Body of a small optical encoder. Depths run rearward from its front face; angles are seen from the front.

- Bearings: two, 24 outside, 6 wide, at depths 0–6 and 7.2–13.2, outer rings bonded, 20 N preload.
- Rotating hub: 15 across behind the bearings; its 22 mm flange starts at depth 15.1.
- Code disc: 38 across, depth 16.6 to 17.6.
- Board: 52 across; its receiver stands 0.9 high and must be 0.25 from the disc. Three M2.5 screws on radius 23 at 30°, 150°, 270°; 2 mm dowels at 0° and 180°.
- Lamp: 4.7 across, rim 5.4, 6.5 long, on radius 16 at 210°, shining rearward. Two wires leave it forward and run round the outside to the board.
- Front mount: spring sheet, 46 across where it is clamped, two M3 at radius 18.5, 90° and 270°. It bends outside that.
- At most 55 across. 8,000 a year.

Bearing seat, disc chamber and board face must be true to one another, so the frame is turned from 6061-T6 bar.

Its length sets the reading gap: 17.6 + 0.25 + 0.9 = 18.75 mm from front face to board.

The bearing seat is 24.02, which leaves room for adhesive, and 13.2 deep. Behind it a 1.2 mm lip, 20.5 in the bore, stops the rear bearing and clears the hub. The chamber is 40 across, 1 mm clear of the disc all round. With an outside of 52, a 6 mm wall remains for the board's screws and dowels.

The lamp's rim rests in a 6 mm counterbore 7.8 deep. A slot 6 wide and 5.5 deep leads its wires from there to the outside.

The first millimetre at the front is only 46 across. The spring sheet is clamped there and stays free to bend beyond it.

The model, in CadQuery:

```python
"""Encoder frame. Carries the encoder's bearings, lamp and board; z = 0 is its front face."""

import math
import cadquery as cq

EDGE = 0.4  # chamfer of small seats
GLUE_PLAY = 0.02  # in round seats that are bonded or soldered
PITCH = {2.5: 0.45, 3: 0.5, 4: 0.7, 6: 1, 8: 1.25}  # ISO metric coarse
DRILL_POINT = 140
ENCODER_BEARING = (12, 24, 6, 15.8)
FLEXURE_THREAD = 6.6
FLEXURE_HUB_D = 46
FLEXURE_INNER_R = 18.5
ENCODER_D, ENCODER_FLOOR, ENCODER_STEP, ENCODER_STOP_D, CHAMBER_D = 52, 14.4, 1, 20.5, 40
ENCODER_SPACER = (12.1, 18, 1.2)  # between the inner rings
BOARD_SCREW_R = 23
BOARD_SCREW_ANGLES = (30, 150, 270)
BOARD_THREAD = 5.2
BOARD_DOWEL_D = 2
BOARD_DOWEL_IN = 4
TRACK_R, LAMP_ANGLE, LAMP_SEAT, LAMP_HOLE, WIRE_WAY, WIRE_SLOT_DEEP = 16, 210, 7.8, 4.8, 6, 5.5
HUB_NOSE = 2.5
HUB_FLANGE_AT = 17.6
HUB_FLANGE_T = 1.5
DISC_T = 1
RECEIVER_H = 0.9
READ_GAP = 0.25
ENCODER_L = HUB_FLANGE_AT + HUB_FLANGE_T + DISC_T + READ_GAP + RECEIVER_H - HUB_NOSE


def polar(r, angle):
    return r * math.cos(math.radians(angle)), r * math.sin(math.radians(angle))


def half_section(points):
    """A section of (radius, z) points, to revolve about z."""
    return cq.Workplane("XZ").polyline(points).close()


def drill_depth(d, thread):
    """Full depth of the core hole under a thread."""
    return thread + 2 * PITCH[d]


def core_hole(d):
    return round(d - PITCH[d] + 0.001, 1) if d != 2.5 else d - PITCH[d]


def point_length(d):
    return d / 2 / math.tan(math.radians(DRILL_POINT / 2))


def drilled(d, depth):
    """A blind hole from z = 0 down, with the drill's point."""
    section = half_section([(0, 0), (d / 2, 0), (d / 2, -depth), (0, -depth - point_length(d))])
    return section.revolve(360, (0, 0, 0), (0, 1, 0))


def tapped(d, thread):
    """A blind tapped hole from z = 0 down."""
    core = drilled(core_hole(d), drill_depth(d, thread))
    return core.union(cq.Workplane("XY").circle(d / 2).extrude(-thread))


ENCODER_BORE_L, ENCODER_SEAT_R = 2 * ENCODER_BEARING[2] + ENCODER_SPACER[2], (ENCODER_BEARING[1] + GLUE_PLAY) / 2
FRAME_SCREWS = [(0, FLEXURE_INNER_R), (0, -FLEXURE_INNER_R)]
BOARD_SCREWS = [polar(BOARD_SCREW_R, a) for a in BOARD_SCREW_ANGLES]
BOARD_DOWELS = [(BOARD_SCREW_R, 0), (-BOARD_SCREW_R, 0)]
LAMP_AT = polar(TRACK_R, LAMP_ANGLE)
FRAME_OUTSIDE = [(FLEXURE_HUB_D / 2, 0), (FLEXURE_HUB_D / 2, -ENCODER_STEP), (ENCODER_D / 2 - EDGE, -ENCODER_STEP), (ENCODER_D / 2, -ENCODER_STEP - EDGE), (ENCODER_D / 2, -ENCODER_L)]
FRAME_BORE = [(ENCODER_SEAT_R + EDGE, 0), (ENCODER_SEAT_R, -EDGE), (ENCODER_SEAT_R, -ENCODER_BORE_L), (ENCODER_STOP_D / 2, -ENCODER_BORE_L), (ENCODER_STOP_D / 2, -ENCODER_FLOOR)]
FRAME_CHAMBER = [(CHAMBER_D / 2 + EDGE, -ENCODER_L), (CHAMBER_D / 2, EDGE - ENCODER_L), (CHAMBER_D / 2, -ENCODER_FLOOR)]

front_hole = tapped(3, FLEXURE_THREAD)
rear_holes = (BOARD_SCREWS, tapped(2.5, BOARD_THREAD)), (BOARD_DOWELS, drilled(BOARD_DOWEL_D, BOARD_DOWEL_IN + 1))
frame = (
    half_section(FRAME_OUTSIDE + FRAME_CHAMBER + FRAME_BORE[::-1])
    .revolve(360, (0, 0, 0), (0, 1, 0))
    .copyWorkplane(cq.Workplane("XY"))
    .pushPoints([LAMP_AT])
    .cboreHole(LAMP_HOLE, WIRE_WAY, LAMP_SEAT)
    .copyWorkplane(cq.Workplane("XY"))
    .pushPoints([polar(ENCODER_D / 2, LAMP_ANGLE)])
    .slot2D(ENCODER_D - 2 * TRACK_R + WIRE_WAY, WIRE_WAY, LAMP_ANGLE)
    .cutBlind(-WIRE_SLOT_DEEP)
)
for x, y in FRAME_SCREWS:
    frame = frame.cut(front_hole.translate((x, y, 0)))
for places, hole in rear_holes:
    upward = hole.rotate((0, 0, 0), (1, 0, 0), 180)
    for x, y in places:
        frame = frame.cut(upward.translate((x, y, -ENCODER_L)))

result = frame
```
